Along the front of an 864 mm long plate handler, people must see the robot at work but not reach into it. From the plane that the robot's arms sweep, the front edge of the base plate lies 2 mm out, between 12 and 25 mm above the bench, and a clear acrylic top, whose underside is 457 mm above the bench, ends 16 mm out and is the only thing to hang a guard from. People lean on it now and then; 150 a year, for indoor use.

The guard is one flat sheet of clear acrylic, the same material as the top, so the two can be cemented along the full 864 mm without a bracket in view. It is laser-cut, which leaves a clean edge, and annealed so that the cement does not craze that edge.

The sheet is 6 mm thick and flush with the top's front edge. That puts its inner face 10 mm from the arms and 8 mm from the base.

It hangs by its upper edge only, and a hand low down would bend it inward. So it reaches to 16 mm above the bench, overlapping the base plate's edge by 9 mm: pushed in, the lower edge meets the base after 8 mm, before it gets to the arms. The same overlap leaves a gap of only 8 mm from below. The height comes to 441 mm and the mass to about 2.7 kg. The two lower corners are rounded to 8 mm.

The part in CadQuery (millimetres):

```python
"""Shield. z = 0 lies 416 mm above the bench, and x = 0 lies 61 mm behind the plane that the arms sweep; +x is outward."""

import cadquery as cq

END = 432
DECK_Z = 416
DECK_T = 41
SHIELD_T, SHIELD_X, SHIELD_BOTTOM = 6, 71, 16
CORNER_R = 8

result = (
    cq.Workplane("YZ", origin=(SHIELD_X, 0, 0))
    .moveTo(-END, SHIELD_BOTTOM - DECK_Z)
    .lineTo(END, SHIELD_BOTTOM - DECK_Z)
    .lineTo(END, DECK_T)
    .lineTo(-END, DECK_T)
    .close()
    .extrude(SHIELD_T)
    .edges("|X and <Z")
    .fillet(CORNER_R)
)
```
